A gear motor drives a belt inside a barrel and stands square to it, mostly outside. This piece holds the motor. Distances are from the barrel's axis toward the motor.
- Barrel: bore 100 mm; a flat at 54 mm, 42 wide and 86 long, with four M4 threads at 28 across x 70 along; an opening 60 across x 56 along.
- Motor: face at 10 mm, body 42 in diameter, pilot 25, four M4 threads on a 32 mm circle at 45 degrees.
- Two M3 pillars for a cover stand 25 mm either side of the motor axis, across the barrel.
- The belt pulls along the barrel with up to 100 N, 18 mm beyond the motor face, and needs 1 mm of adjustment each way.
- 300 a year.

The motor face lies 44 mm deeper than the flat that carries it, so the bracket is a hat: a top inside the barrel, two legs through the opening and two feet on the flat. It is one strip of 2 mm DC01 with four bends, laser cut and zinc plated.

The legs are 51 mm apart outside, which passes the 56 mm opening and leaves 2.5 mm on each side of the motor. The top is 58 mm wide to hold the pillars. Toward the feet the legs narrow to 40 mm, because the flat is only 42 mm wide.

With 50 N on each 46 mm leg, the narrow part sees 2300 N mm, or 86 MPa, which mild steel takes. The foot holes are slots 7 x 4.5 mm along the barrel, so the whole bracket slides to tighten the belt. A 25.3 mm hole centres the motor on its pilot.

The part in FreeCAD (millimetres):

```python
"""Motor bracket. Z = 0 is the barrel's axis, and the motor lies toward -Z; Y runs along the barrel."""

import FreeCAD as App
import Part
from FreeCAD import Vector
from math import cos, radians, sin, sqrt

MOTOR_Z = -10
BRACKET_T = 2
BRACKET_SEAT = -54
BRACKET_SCREWS = (28, 70)
PILLAR_X = 25
BEND_R = 1.5


def outline(points):
    """A closed YZ profile of square corners, rounded where a point has a radius."""
    edges, corners = [], []
    for i, p in enumerate(points):
        corner = Vector(0, p[0], p[1])
        r = p[2] if len(p) == 3 else 0
        a, b = [(Vector(0, q[0], q[1]) - corner).normalize() for q in (points[i - 1], points[(i + 1) % len(points)])]
        start, end = corner + a * r, corner + b * r
        if r:
            mid = corner + (a + b) * (r * (1 - sqrt(0.5)))
            edges.append(Part.Arc(start, mid, end).toShape())
        corners.append((start, end))
    for (_, a), (b, _) in zip(corners, corners[1:] + corners[:1]):
        edges.append(Part.LineSegment(a, b).toShape())
    return Part.Wire(Part.sortEdges(edges)[0])


def slot(length, width, height):
    """An upright slot cutter, long in Y."""
    r, y = width / 2, (length - width) / 2
    wire = Part.Wire([
        Part.LineSegment(Vector(r, -y, 0), Vector(r, y, 0)).toShape(),
        Part.Arc(Vector(r, y, 0), Vector(0, y + r, 0), Vector(-r, y, 0)).toShape(),
        Part.LineSegment(Vector(-r, y, 0), Vector(-r, -y, 0)).toShape(),
        Part.Arc(Vector(-r, -y, 0), Vector(0, -y - r, 0), Vector(r, -y, 0)).toShape(),
    ])
    return Part.Face(wire).extrude(Vector(0, 0, height))


top, leg, foot, outer = MOTOR_Z + BRACKET_T, 25.5, 42, BEND_R + BRACKET_T
half = [
    (leg, top, outer),
    (leg, BRACKET_SEAT, BEND_R),
    (foot, BRACKET_SEAT),
    (foot, BRACKET_SEAT - BRACKET_T),
    (leg - BRACKET_T, BRACKET_SEAT - BRACKET_T, outer),
    (leg - BRACKET_T, MOTOR_Z, BEND_R),
]
section = Part.Face(outline(half + [(-p[0], *p[1:]) for p in half[::-1]]))
section.translate(Vector(-29, 0, 0))
bracket = section.extrude(Vector(58, 0, 0))

cutters = []
for side in (-1, 1):
    points = [(29, MOTOR_Z - 10), (20, BRACKET_SEAT + 12), (20, -60), (29, -60)]
    wire = Part.makePolygon([Vector(side * x, -foot, z) for x, z in points + points[:1]])
    cutters.append(Part.Face(wire).extrude(Vector(0, 2 * foot, 0)))

cutters.append(Part.makeCylinder(12.65, 60, Vector(0, 0, -60)))
for angle in (45, 135, 225, 315):
    a = radians(angle)
    cutters.append(Part.makeCylinder(2.15, 60, Vector(16 * cos(a), 16 * sin(a), -60)))
for x in (-PILLAR_X, PILLAR_X):
    cutters.append(Part.makeCylinder(1.6, 60, Vector(x, 0, -60)))
for x in (-BRACKET_SCREWS[0] / 2, BRACKET_SCREWS[0] / 2):
    for y in (-BRACKET_SCREWS[1] / 2, BRACKET_SCREWS[1] / 2):
        cutters.append(slot(7, 4.5, 60).translated(Vector(x, y, -60)))  # slots tighten the belt

result = bracket.cut(cutters).removeSplitter()
Part.show(result)
```
